We need the plate that closes the rear of a survey drone's battery bay and carries two circuit boards and two battery sockets. Heights count from the underside of the 2 mm battery tray, whose rear edge butts against it; x is from the centre line.

- Side plates: 108 mm apart, 2 mm thick, with upright slots 16.2 x 2.2 mm centred at heights 26 and 82.
- Sockets, at height 93: 22 x 11 mm at x +25, 26 x 13 mm at x -25.
- Boards, behind the plate on M3 standoffs, screwed from the bay: x ±44, heights 13 and 37 for the lower, 47 and 81 for the upper.

Cooling air must reach the lower board. In a 3.5 g jolt the 2.4 kg pack pushes back with 82 N on a 76 x 26 mm foam pad centred at height 60. Stay below height 103, where the parachute latch's servo hangs over the plate's top edge. We build 400 a year.

Everything here lies in one plane, so I rout it from 2 mm phenolic laminate, which also insulates the boards' standoffs from each other. The plate fills the 108 mm between the side plates and has two 16 mm tabs a side, glued in the slots.

The sockets get 0.1 mm of play for glue. I stop the plate at height 102.5, which leaves only about 3 mm above the larger socket. That strip just closes the opening.

A 64 x 28 mm window lets air through to the lower board. It ends at height 43, so a solid band of 43 mm remains behind the foam pad. The pack's push bends it by 41 N x 35 mm = 1.4 N m, or about 50 MPa, ignoring the rest of the plate.

The eight board holes are 3.4 mm. Every square inside corner gets a small cutter relief, so that tabs and sockets go fully home.

The model, in CadQuery:

```python
"""Bulkhead, drawn flat: x from the centre line, y up, z toward the boards.

The underside of the battery tray, from which the brief's heights count, lies at y = 40 (TRAY_Z).
"""

import math

import cadquery as cq

PLATE = 2
GLUE = 0.1  # play of a bonded seat
M3_CLEAR = 3.4
ROUTER_D = 2  # the cutter of the laminate plates
FRAME_HALF = 54
TRAY_Z = 40
BULKHEAD_Z = (TRAY_Z, 142.5)
BULKHEAD_TABS = (66, 122)
TAB = 16
XT90, QS8 = (22, 11), (26, 13)  # faces of the Amass XT90 of the cruise pack and the QS8 of the lift pack, which don't mate with each other
SOCKET_X = 25
SOCKET_Z = 133
LIFT_BOARD, LIFT_BOARD_Z, LIFT_BOARD_ROWS = (96, 48), 57, (20, -4)  # both rows of screws lie above the battery tray
POWER_BOARD, POWER_BOARD_Z = (96, 42), 104
BOARD_MARGIN = 4  # screw holes from the edges
RELIEF = (ROUTER_D / 2 - 0.05) / math.sqrt(2)  # centre of a corner relief from the corner, in x and y


def grid(width, length, y=0):
    return [(sx * width / 2, y + sy * length / 2) for sx in (1, -1) for sy in (1, -1)]


def board_holes(size, y=0):
    return grid(size[0] - 2 * BOARD_MARGIN, size[1] - 2 * BOARD_MARGIN, y)


def cross_plate(span, tabs, tab=TAB):
    """A plate between the side plates, with a tab into each at every station."""
    return (
        cq.Workplane("XY")
        .pushPoints([(0, (span[0] + span[1]) / 2)])
        .box(2 * FRAME_HALF, span[1] - span[0], PLATE)
        .pushPoints([(0, y) for y in tabs])
        .box(2 * (FRAME_HALF + PLATE), tab, PLATE)
    )


LIFT_HOLES = [(x, LIFT_BOARD_ROWS[y < 0]) for x, y in board_holes(LIFT_BOARD)]
BULKHEAD_HOLES = [(x, LIFT_BOARD_Z + y) for x, y in LIFT_HOLES] + board_holes(POWER_BOARD, POWER_BOARD_Z)

piece = cross_plate(BULKHEAD_Z, BULKHEAD_TABS)

# Where the router's cutter runs into each square inside corner, so that a tab or socket goes home.
reliefs = []
for y in BULKHEAD_TABS:
    reliefs += grid(2 * (FRAME_HALF + RELIEF), TAB + 2 * RELIEF, y)

for side, (width, height) in ((1, XT90), (-1, QS8)):
    socket = (
        cq.Workplane("XY")
        .center(side * SOCKET_X, SOCKET_Z)
        .rect(width + GLUE, height + GLUE)
        .extrude(PLATE, both=True)
    )
    piece = piece.cut(socket)
    reliefs += [
        (side * SOCKET_X + x, y)
        for x, y in grid(width + GLUE - 2 * RELIEF, height + GLUE - 2 * RELIEF, SOCKET_Z)
    ]

window = (
    cq.Workplane("XY")
    .box(64, 28, 2 * PLATE)
    .edges("|Z")
    .fillet(6)
    .translate((0, LIFT_BOARD_Z + 12, 0))
)
screws = cq.Workplane("XY").pushPoints(BULKHEAD_HOLES).circle(M3_CLEAR / 2).extrude(PLATE, both=True)
corner_cuts = cq.Workplane("XY").pushPoints(reliefs).circle(ROUTER_D / 2 + 0.05).extrude(PLATE, both=True)

result = piece.cut(window).cut(screws).cut(corner_cuts)
```
